A robot's sliding arm bar is an aluminium tube, 46 x 16 mm inside with 2 mm walls, weakened by a slot 17 mm high through both sides, from 134.5 mm behind the pivot to 9.5 mm ahead of it, in which a 16 mm axle passes. The bar slides 125 mm out over this axle, and "the pivot" here is the axle's place with the bar drawn in. The bar needs one stiffening insert a year, put in from the open tail, that leaves the slot free and clears two 22 mm rollers in the tail, centred 198 mm behind the pivot and 17 mm above the bar's middle, and 160 mm behind and 16.7 mm below. A third roller presses up on the bottom wall anywhere from 79 mm ahead to 46 mm behind, with up to 2.2 kN, and over the slot the bar can see 2 kN of shear and 300 N m.

Without an insert the slot leaves two thin U-shaped halves. With the third roller 46 mm behind the pivot, each would take 1,000 N over half the 88 mm to the slot's rear end: 1,000 x 44 mm / 250 mm³ = 176 MPa, on top of about 97 MPa of plain bending, which is about yield for 6061-T6.

The core is cut by laser from 15 mm plate of the same alloy and bonded in. It is 45.6 mm high, and the 1 mm left in width is room for adhesive. It lies directly on the bottom wall, so the third roller doesn't dent 2 mm of metal. It runs on to 110 mm ahead of the pivot, past the roller's furthest point.

Its own slot is 145 x 18 mm, 0.5 mm clear of the tube's all round, so adhesive and misfit stay away from the axle. The tail is stepped to pass both rollers with 2 mm to spare.

The part in CadQuery (millimetres):

```python
"""Bar core. Its tail is stepped round the two rollers."""

import cadquery as cq

PIVOT_D = 16
BAR_H = 50
BAR_WALL = 2
CORE_T, CORE_H, CORE_END = 15, 45.6, 110  # a solid core is bonded into the bar where it is slotted, and lies on its bottom wall
RUNNER_D = 22
RUNNER_GAP = 0.3
TAIL_RUNNERS = (-198, -160)
TRACK_Z = 28
TILT = dict(bore=32, stroke=125, barrel=33.6, cap=38, cap_l=19, nose=30, nose_l=26, rod=12, screw=10, pitch=1.25, out=34, thread=22, pivot=208.5, eye=14, eye_w=16, pin=10, port=9.73)
SLOT_W, SLOT_L = PIVOT_D + 1, PIVOT_D + TILT["stroke"] + 3
TAIL_SPOTS = [(TAIL_RUNNERS[0], TRACK_Z - RUNNER_D / 2), (TAIL_RUNNERS[1], RUNNER_D / 2 + RUNNER_GAP - TRACK_Z)]

low, step = BAR_WALL - BAR_H / 2, TAIL_SPOTS[1][1] + RUNNER_D / 2 + 2
upper, lower = [x + RUNNER_D / 2 + 2 for x in TAIL_RUNNERS]

slot = (
    cq.Workplane("XY")
    .center(-TILT["stroke"] / 2, 0)
    .slot2D(SLOT_L + 1, SLOT_W + 1)
    .extrude(CORE_T)
)
core = (
    cq.Workplane("XY")
    .polyline([(upper, low + CORE_H), (upper, step), (lower, step), (lower, low), (CORE_END, low), (CORE_END, low + CORE_H)])
    .close()
    .extrude(CORE_T)
    .edges("|Z")
    .fillet(3)
    .cut(slot)
)

result = core
```
